- Job: hold two downward-hanging sensors behind the front beam of a driverless truck. One is a 1.2 kg safety scanner, the other a 0.4 kg floor sensor.
- Datum: the apex of the beam's inner face, seen from above; x to the right, y to the rear. From there the beam's two faces fall back 7 degrees a side. The shelf is carried by this beam alone.
- Floor sensor: two M6 threads at x = ±18, y = 55.
- Scanner, square to the right-hand face: two M6 threads at (95, 66) and (131, 70.5).
- Both sensors have threads 14 mm deep in their tops, and their tops lie at one height.
- A steered wheel with its motor sweeps a circle of 175 radius about x = 0, y = 290.
- Indoor use, with floor shocks. The scanner's aim must not shift.
- 60 a year.

Both sensors hang from one height, so a single flat plate can carry them, and their holes keep their places to laser accuracy. I cut it from 6 mm S235, which welds readily to the beam.

The front edge follows the beam's 7 degree faces, so the weld runs along nearly the whole 220 mm length. At the apex the point is cut off over 16 mm to keep clear of the beam's bend.

The rear edge is straight, 95 mm behind the apex. That leaves about 21 mm of plate behind the nearest scanner hole and 20 mm to the wheel's sweep.

The holes are 6.6 mm, plain clearance for M6. The scanner's pair is turned by 7 degrees with its face. An M6 x 16 screw passes 6 mm of plate and has 10 mm left for the sensor's 14 mm thread.

The part in CadQuery (millimetres):

```python
"""Sensor shelf."""

from math import cos, radians, sin, tan
import cadquery as cq

VEE = 7
SKIRT_T = 4
SKIRT_APEX = -547
NOTCH_U = 122
BEAM_T = 8
SHELF_T, SCANNER_V, FLOOR_SENSOR_Y, SENSOR_SCREW_PITCH = 6, 66, -480, 36
CLEAR = {3: 3.4, 4: 4.5, 5: 5.5, 6: 6.6, 8: 9, 10: 11, 12: 13.5, 16: 17.5}
BEAM_INSIDE = SKIRT_T + BEAM_T


def pair(pitch, middle=0):
    return middle + pitch / 2, middle - pitch / 2


def behind_skirt(u, v):
    """u along the skirt, the 4 mm cover on the beam's front, from its apex; v inward from its face."""
    side, vee = 1 if u >= 0 else -1, radians(VEE)
    x = u * cos(vee) - side * v * sin(vee)
    y = SKIRT_APEX + abs(u) * sin(vee) + v * cos(vee)
    return cq.Location((x, y, 0), (0, 0, 1), side * VEE)


SENSOR_HOLES = [(x, 0) for x in pair(SENSOR_SCREW_PITCH)]


def vee_to(x, inward=0):
    """y of the skirt's face at x, or of a face so far behind it."""
    return SKIRT_APEX + abs(x) * tan(radians(VEE)) + inward / cos(radians(VEE))


SCANNER_PLACE = behind_skirt(NOTCH_U, SCANNER_V)
FLOOR_SENSOR_PLACE = cq.Location((0, FLOOR_SENSOR_Y, 0))
SENSOR_SCREWS = [
    (place * cq.Location((x, y, 0))).toTuple()[0][:2]
    for place in (SCANNER_PLACE, FLOOR_SENSOR_PLACE)
    for x, y in SENSOR_HOLES
]


def make_sensor_shelf():
    """Carries the safety scanner and the floor sensor; origin 534.9 behind the apex of the beam's inner face, on the underside, where the sensors hang"""
    front = [(x, vee_to(x, BEAM_INSIDE)) for x in (-45, -8, 8, 175)]
    return (
        cq.Workplane("XY")
        .polyline([*front, (175, -440), (-45, -440)])
        .close()
        .pushPoints(SENSOR_SCREWS)
        .circle(CLEAR[6] / 2)
        .extrude(SHELF_T)
    )


result = make_sensor_shelf()
```
